A U-shaped crank closes a switch's contacts. It turns 29° on two pivots, one on each side wall of the box, and this part is that pivot. Distances run inward from the face of the wall's mounting plate.
- The plate is 3 mm thick with a 7.1 mm locating hole. The 1.5 mm box wall behind it has a 5.5 mm hole on the same axis.
- The crank's arm is 3 mm sheet with a 10.3 mm hole. Its faces lie 9.5 and 12.5 mm from the plate.
- The crank is lowered into the box first, so the pivot goes in from inside. It must come out again for service.
- It keeps the crank from drifting sideways.
- The snap spring pushes up to 265 N beside one pivot, and the contact springs add half of 146 N: 338 N in all. The load is higher with the contacts open and the handle a third of the way to ON. The spring then pushes 188 N on a lever of 28 mm, and the crank's stop, 22 mm below the pivot's axis, pushes back with 188 x 28 / 22 = 239 N. The two forces lie only 24° apart, so one pivot may carry 420 N.
- Lithium grease, dry indoor air.
- Two a switch, so 3,000 a year.

Since the pivot has to go in after the crank, it is a separate headed post, pushed through the arm and held by an M5 screw from outside the box. It is turned and tapped from free-cutting steel and zinc-plated.

- **Journal:** 10 mm in diameter, with 0.3 mm of play in the arm. It is 13.1 mm long, so the head stands 0.6 mm clear of the arm's inner face. The two posts thus hold the crank sideways without pinching it.
- **Head:** 15 mm across and 2.2 mm thick, it overlaps the 10.3 mm hole by over 2 mm all round.
- **Pilot:** 7 mm in diameter, it centres the post in the plate. It is 2.8 mm long in the 3 mm plate, so the screw pulls the journal's shoulder against the plate instead of bottoming on the wall.
- **Bending:** the load acts 11 mm from the plate. With the M5 bore taken off, 420 x 11 / 92 mm³ = 50 MPa.

The thread runs right through.

CAD program (OpenSCAD, mm):

```openscad
// Long post. z = 0 is the head's free face and z runs toward the wall;
// the mounting plate's face, the brief's datum, is at z = 15.3.

$fn = 96;

BOX_W = 180;
SHEET = 1.5;
THICK = 3;
PLAY = 0.3;
M5 = 5;
WALL_X = BOX_W / 2 - SHEET;
CRANK_X = 73;
POST_D = 10;
POST_HEAD = 15;
HEAD_H = 2.2;
PILOT_D = 7;
PILOT_L = THICK - 0.2;
PAD_X = WALL_X - THICK;
CHAMFER = 0.3;
eps = 0.01;

// Height of the first n steps.
function height(steps, n) = n == 0 ? 0 : height(steps, n - 1) + steps[n - 1][1];

// A round piece from z = 0 upward; each step is a diameter and a length.
module stepped(steps) {
    last = len(steps) - 1;
    top = height(steps, last + 1);
    rotate_extrude()
        polygon([
            [0, 0],
            for (i = [0 : last], end = [0, 1])
                [steps[i][0] / 2,
                 height(steps, i + end) - (i == last && end == 1 ? CHAMFER : 0)],
            [steps[last][0] / 2 - CHAMFER, top],
            [0, top]
        ]);
}

// Head, journal and pilot of a post for an arm so far from the middle.
function post_steps(arm) = [
    [POST_HEAD, HEAD_H],
    [POST_D, PAD_X - arm + 2 * PLAY],
    [PILOT_D, PILOT_L]
];

LONG_STEPS = post_steps(CRANK_X);
bore = M5;

difference() {
    stepped(LONG_STEPS);
    translate([0, 0, -eps])
        cylinder(h = height(LONG_STEPS, len(LONG_STEPS)) + 2 * eps, r = bore / 2);
}
```
